Close the root end of an insulating electrode arm and pass current through it. The arm's bore is 9.5 mm in acetal; zero is its open end, with z running inwards. At z 3 a spring 5 mm across starts, which pushes a resistor up the bore. On the outer side a second spring, 5 mm across in 0.5 mm wire, must be held on centre while the arm is fitted; it ends on a live wire 10.75 mm outside the arm, through a 5.5 mm hole whose mouth is about 4 mm beyond zero.

Current is 0.5 mA at most, at 80 kV. Both springs push at all times, so the part must stay put without being held. An atomizer has eight of these arms, which means 2,400 pieces a year.

Both jobs, closing and conducting, fall to one small piece of brass, turned complete from bar; 2,400 a year suits a bar lathe.

Its body is 9.58 mm across and 4 mm long, so it grips the plastic bore by 0.08 mm and the springs cannot push it out. It is knurled there; the program draws it plain. A 0.6 mm chamfer on the inner end starts it straight. It is pressed in flush with the arm's end.

On the inner face a recess 5.5 mm wide and 1 mm deep keeps the resistor's spring on centre and puts its foot at z 3. On the outer face stands a stub, 4.2 mm across and 3 mm long. The outer spring is 4 mm inside. A stub of just that size would centre the spring but not grip it: one wound slightly wide would drop off while the arm is lowered into place. The stub is therefore 0.2 mm thicker and grips a plain spring, whose end opens to 5.2 mm and still clears the 5.5 mm hole. The stub's chamfered end also leads the spring on.

CAD program (FreeCAD, mm):

```python
"""Finger plug."""

import FreeCAD as App
import Part
from FreeCAD import Vector

PLASTIC_PRESS = 0.08
SPRING_GRIP = 0.2  # on the diameter: keeps the outer spring on its stub while the arm is fitted
EDGE, LEAD = 0.3, 0.6
FINGER_BORE = 9.5
FINGER_PLUG_L = 4
FINGER_PLUG_CUP = 1
FINGER_PLUG_STUB = 3
SPRING_WAY_D = 5.5
FINGER_SPRING_WIRE, FINGER_SPRING_OUTER = 0.5, 5

FINGER_PLUG_R, STUB_R = (FINGER_BORE + PLASTIC_PRESS) / 2, (FINGER_SPRING_OUTER + SPRING_GRIP) / 2 - FINGER_SPRING_WIRE
FINGER_PLUG_SECTION = [  # its stub carries the spring that bears on the conductor
    (0, -FINGER_PLUG_STUB),
    (STUB_R - LEAD, -FINGER_PLUG_STUB), (STUB_R, -FINGER_PLUG_STUB + LEAD),
    (STUB_R, 0),
    (FINGER_PLUG_R - EDGE, 0), (FINGER_PLUG_R, EDGE),
    (FINGER_PLUG_R, FINGER_PLUG_L - LEAD), (FINGER_PLUG_R - LEAD, FINGER_PLUG_L),
    (SPRING_WAY_D / 2, FINGER_PLUG_L),
    (SPRING_WAY_D / 2, FINGER_PLUG_L - FINGER_PLUG_CUP),
    (0, FINGER_PLUG_L - FINGER_PLUG_CUP),
]

points = [Vector(r, 0, z) for r, z in FINGER_PLUG_SECTION]
half_section = Part.Face(Part.makePolygon(points + points[:1]))
plug = half_section.revolve(Vector(0, 0, 0), Vector(0, 0, 1), 360)

result = plug
Part.show(result)
```
